Under a survey drone hang a 1.5 kg camera and two 450 g battery packs, and one plate has to carry them all through a landing of 182 m/s². With the origin at its centre (mm; x across, y aft), it hangs on four M3 posts at x ±93, y ±40; the camera takes four M3 screws on a 60 mm square below, and its lead comes down from above near the front. The packs, 54 × 172 and 24 high, lie lengthwise on top at x ±61, each held by two straps 20 wide and 1 thick at y ±62 that close underneath, and by end stops with M3 inserts at x ±47 and ±75, y ±91; 200 plates a year.

The posts stand near two edges, so the plate bends across its middle. The camera gives 273 N and the packs 164 N; with the plate's own weight the moment is about 12 N m.

I cut a 200 × 200 mm square from 2 mm sheet by laser. Through the centre, a 20 mm hole and two 44 × 36 mm windows leave 108 mm of width: 12,000 / (108 × 2² / 6) = 170 MPa. Peaks at the screw holes are higher, so the sheet is 7075-T6, with a yield near 500 MPa; this keeps the plate at 2 mm and about 0.2 kg.

The front window passes the camera's lead. Strap slots of 24 × 2.5 mm lie right beside the packs, so the straps pull straight down. All screw holes are 3.4 mm, for M3 with some play.

The model, in CadQuery:

```python
"""Payload plate."""

import cadquery as cq

CLEAR = {3: 3.4, 4: 4.5}  # clearance holes
WINDOW_R, PLATE_R = 4, 2.5
BOX = 200
PAYLOAD_T = 2
PAYLOAD_POSTS = (93, 40)
PAYLOAD_PATTERN, PAYLOAD_HOLE, PAYLOAD_WINDOW, PAYLOAD_WINDOW_Y = 60, 20, (44, 36), 72  # gimbal face
BATTERY, BATTERY_X, BATTERY_Y = (54, 172, 24), 61, 0
STOP = (40, 9, 8)
STOP_PLAY = 0.5
STOP_SCREW_X = 14
STRAP_PITCH = 124
STRAP_SLOT = (24, 2.5)


def pair(x, y):
    return [(x, y), (-x, y)]


def four(x, y):
    return [(x, y), (-x, y), (-x, -y), (x, -y)]


STOP_POINTS = [(x, y + way * ((BATTERY[1] + STOP[1]) / 2 + STOP_PLAY)) for way in (1, -1) for x, y in pair(BATTERY_X, BATTERY_Y)]
STOP_HOLES = [(x + dx, y) for x, y in STOP_POINTS for dx in (STOP_SCREW_X, -STOP_SCREW_X)]
STRAP_POINTS = [(x, y + dy) for x, y in pair(BATTERY_X, BATTERY_Y) for dy in (STRAP_PITCH / 2, -STRAP_PITCH / 2)]
STRAP_SLOTS = [(x + dx, y) for x, y in STRAP_POINTS for dx, _ in pair((BATTERY[0] + STRAP_SLOT[1]) / 2, 0)]

windows = (
    cq.Workplane("XY")
    .pushPoints([(0, PAYLOAD_WINDOW_Y), (0, -PAYLOAD_WINDOW_Y)])
    .rect(*PAYLOAD_WINDOW)
    .extrude(PAYLOAD_T)
    .edges("|Z")
    .fillet(WINDOW_R)
)

plate = (
    cq.Workplane("XY")
    .box(BOX, BOX, PAYLOAD_T, centered=(True, True, False))
    .edges("|Z")
    .fillet(PLATE_R)
    .cut(windows)
    .faces(">Z")
    .workplane(origin=(0, 0, PAYLOAD_T))
    .hole(PAYLOAD_HOLE * 0 + PAYLOAD_HOLE)
    .pushPoints(STRAP_SLOTS)
    .slot2D(*STRAP_SLOT, angle=90)
    .cutThruAll()
    .pushPoints(four(*PAYLOAD_POSTS) + four(PAYLOAD_PATTERN / 2, PAYLOAD_PATTERN / 2) + STOP_HOLES)
    .hole(CLEAR[3])
)

result = plate
```
